Ten times a year we need the rear half of the cover for a small robot's right upper arm, which closes at y = 0 against a front half and must come off again for service. All sizes are in mm from the shoulder axis at the arm's middle, x outward, y backward, z up: the trunk's side is at x = −30, and its fixed journal, 32 across, ends at x = −23.8 with a 36 rim from −25.8 on, while only its crown, 8.6 wide, reaches x = −8.5; the arm's link has two cheeks, x = −23.5 to −20 and 18.7 to 24.3, each 17.6 deep, and a screw hole at (21.5, 8.8, −20). On the elbow's axis a screw head, 4 across, stands 0.8 out of the inner cheek, and the pivot's head, 5 across, 0.4 out of the outer one. Between the cheeks the forearm's top, 14.4 in radius about the elbow at z = −49, swings out to the rear, and a sideways tug on the hand loads the journal's rim with about 50 N.

The rear half shares the pull on the rim, so it carries half a collar: 32.8 mm bore, 36.8 mm groove and 40.4 mm outside. The play is 0.4 mm round the journal and beside the rim.

The forearm's top needs a way out as the elbow bends. The back wall between the cheeks is open from the lower end up to 15 mm above the elbow axis, 0.6 mm more than the top's radius. The sides still cover the cheeks down to the shell's end at z = −53; the last 8.5 mm of the cheeks stays bare.

One screw from behind enters the outer cheek, and pads bear on both cheeks so that the shell sits square. For service, the seam steps back 2 mm on the arm's outside over a height of 9 mm, where a blade can prise the halves apart.

The wall is 2.4 mm. PLA filament printing suits a curved cover in this number; it lies on its rim, outside up, which keeps supports off the visible face.

CAD program (CadQuery, mm):

```python
"""Right upper arm rear. Drawn with x outward, then mirrored: in the finished solid outward is -x."""

import math
import cadquery as cq

PLAY = 0.2  # round the arm's link
SEAM = 0.1  # each shell half stands back from its parting plane
CLEAR, HEAD_ROOM = 2.5, 4.8  # 2.2 mm thread-forming screws, ISO 7049
UPPER_L = 49
ARM_INNER_CHEEK, ARM_OUTER_CHEEK, ARM_LINK_W, ARM_LINK_NECK = (-23.5, -20), (18.7, 24.3), 17.6, 15
ARM_WEB_Z = (-29, -13)
ARM_WEB_Y = 5
SHOULDER_BLOCK_X = -9.5
SHOULDER_BLOCK_END = -20
UPPER_ROWS = [(-53, -26.2, 27, -13.5, 13.5, 6), (-38, -26.2, 27, -14, 14.5, 6), (-20, -26.2, 27, -16.5, 17.5, 4.5), (0, -26.2, 27, -20.5, 20.5, 3.4),
              (9, -26.2, 24, -19.5, 19.5, 3), (16, -25, 18, -15, 15, 2.8), (20.5, -19, 9, -8, 8, 2.5), (21.5, -12, 2, -3.5, 3.5, 2.3)]
ARM_WALL, COLLAR_R, COLLAR_X, FORK_GAP = 2.4, 20.2, -28, (-17.6, 18.5)
JOURNAL_R = 16
JOURNAL_RIM_R = 18
JOURNAL_RIM_X = (-25.8, -23.8)
JOURNAL_PLAY = 0.4  # on the radius and on each side of the rim
SPOUT_X = (-37, -8.5)
ARM_SCREW_X, ARM_SCREW_Z, ARM_SCREW_SEAT = (-21, 21.5), -20, 13.2  # inner and outer cheek
SEAM_STEP, SEAM_STEP_X, SEAM_STEP_Z = 2, 25.6, (-8, 1)  # the seam steps back on the arm's outside, where the shells are prised apart
PIVOT_HEAD = (5, 1.5)


def block(x, y, z):
    """A box between the limits x, y and z."""
    middle = tuple(sum(span) / 2 for span in (x, y, z))
    return cq.Workplane("XY", origin=middle).box(*(abs(b - a) for a, b in (x, y, z)))


def both(half, middle=0):
    return middle - half, middle + half


def post(start, r, length):
    """A cylinder that runs outward from start."""
    return cq.Workplane("YZ", origin=start).circle(r).extrude(length)


def quarter(n, count=11):
    """Points at even steps on a quarter of the unit superellipse: n = 2 is a circle, 8 nearly a square."""
    fine = [(abs(math.cos(t)) ** (2 / n), math.sin(t) ** (2 / n)) for t in (k * math.pi / 800 for k in range(401))]
    run = [0]
    for a, b in zip(fine, fine[1:]):
        run.append(run[-1] + math.dist(a, b))
    points = []
    for k in range(count):
        s = run[-1] * (k + 0.5) / count
        i = sum(r <= s for r in run) - 1
        t = (s - run[i]) / (run[i + 1] - run[i])
        points.append(tuple(a + (b - a) * t for a, b in zip(fine[i], fine[i + 1])))
    return points


def section(z, x0, x1, y0, y1, n):
    corner = quarter(round(n, 2))
    ring = [(sx * u, sy * v) for sx, sy in ((1, 1), (-1, 1), (-1, -1), (1, -1)) for u, v in corner[::sx * sy]]
    points = [cq.Vector((x0 + x1 + u * (x1 - x0)) / 2, v * (y1 if v > 0 else -y0), z) for u, v in ring[8:] + ring[:8]]
    return cq.Wire.assembleEdges([cq.Edge.makeSpline(points, periodic=True, parameters=list(range(len(points) + 1)))])


def even(rows, count):
    """Rows at even steps, on curves that pass through the given ones and never overshoot them."""
    steps = [math.hypot(b[0] - a[0], max(abs(v - u) for u, v in zip(a[1:5], b[1:5]))) for a, b in zip(rows, rows[1:])]
    rates = [[(v - u) / h for u, v in zip(a, b)] for a, b, h in zip(rows, rows[1:], steps)]
    slopes = [rates[0], *([2 * p * q / (p + q) if p * q > 0 else 0 for p, q in zip(a, b)] for a, b in zip(rates, rates[1:])), rates[-1]]
    out = []
    for i in range(count):
        s, k = i * sum(steps) / (count - 1), 0
        while k < len(steps) - 1 and s > steps[k]:
            s, k = s - steps[k], k + 1
        t, h = s / steps[k], steps[k]
        out.append([(1 + 2 * t) * (1 - t) ** 2 * a + t * (1 - t) ** 2 * h * p + t * t * (3 - 2 * t) * b + t * t * (t - 1) * h * q
                    for a, b, p, q in zip(rows[k], rows[k + 1], slopes[k], slopes[k + 1])])
    return out


def body(rows, count):
    """A smooth solid along z through rows (z, x0, x1, y0, y1, n)."""
    return cq.Workplane(obj=cq.Solid.makeLoft([section(*row) for row in even(rows, count)]))


def room(rows, wall, count):
    """The hollow that leaves a wall inside body(rows): open below, roofed above."""
    fine, inner = even(rows, 400), []
    for row in fine[::7]:
        if row[0] < rows[-1][0] - wall - 0.1:
            near = [(other, math.sqrt(wall**2 - (other[0] - row[0]) ** 2)) for other in fine if abs(other[0] - row[0]) < wall]
            inner.append([row[0], *(sign * min(sign * other[i] - reach for other, reach in near) for i, sign in ((1, -1), (2, 1), (3, -1), (4, 1))), row[5]])
    inner[0][0] -= 0.5
    return body(inner, count)


hollow = (
    room(UPPER_ROWS, ARM_WALL, 20)
    .union(post((COLLAR_X - 1, 0, 0), JOURNAL_R + JOURNAL_PLAY, SPOUT_X[1] - COLLAR_X + 2))
    .union(post((JOURNAL_RIM_X[0] - JOURNAL_PLAY, 0, 0), JOURNAL_RIM_R + JOURNAL_PLAY, JOURNAL_RIM_X[1] - JOURNAL_RIM_X[0] + 2 * JOURNAL_PLAY))
)
for x in ARM_SCREW_X:  # pads that bear on the cheeks
    hollow = hollow.cut(block(both(3.9, x), (ARM_LINK_W / 2, 25), both(4, ARM_SCREW_Z)))

collar = post((COLLAR_X, 0, 0), COLLAR_R, 14).faces("<X").chamfer(1)
screw_seat = cq.Workplane("XZ", origin=(ARM_SCREW_X[1], ARM_SCREW_SEAT, ARM_SCREW_Z))

shell = (
    body(UPPER_ROWS, 20)
    .union(collar)
    .cut(hollow)
    .cut(block(both(40), (SEAM, -40), (-70, 40)))
    .cut(block((ARM_INNER_CHEEK[0] - PLAY, ARM_OUTER_CHEEK[1] + PLAY), both(ARM_WEB_Y + PLAY), (-70, ARM_WEB_Z[1] + PLAY)))
    .cut(block((ARM_INNER_CHEEK[0] - PLAY, FORK_GAP[0] + PLAY), both(ARM_LINK_W / 2), (-70, ARM_WEB_Z[1] + PLAY)))
    .cut(block((ARM_INNER_CHEEK[0] - PLAY, SHOULDER_BLOCK_X + PLAY), both(ARM_LINK_NECK / 2 + PLAY), (SHOULDER_BLOCK_END - PLAY, 0)))
    .cut(block((ARM_OUTER_CHEEK[0] - PLAY, ARM_OUTER_CHEEK[1] + PLAY), both(ARM_LINK_W / 2), (-70, ARM_WEB_Z[1] + PLAY)))
    .cut(block((ARM_INNER_CHEEK[0] - 1.1, 0), both(2.4), (-70, 3 - UPPER_L)))  # the elbow horn's screw
    .cut(post((ARM_OUTER_CHEEK[1], 0, -UPPER_L), (PIVOT_HEAD[0] + 1) / 2, 1))  # the head of the elbow's pivot
    .cut(block((ARM_INNER_CHEEK[1], ARM_OUTER_CHEEK[0]), (0, 30), (-70, 15 - UPPER_L)))  # the forearm's top swings out here
    .cut(block((SEAM_STEP_X, 40), (0, SEAM_STEP), SEAM_STEP_Z))
    # clearance hole from the seat, counterbored back to the outside
    .cut(screw_seat.circle(CLEAR / 2).extrude(ARM_SCREW_SEAT))
    .cut(screw_seat.circle(HEAD_ROOM / 2).extrude(-12))
)

result = shell.mirror("YZ")
```
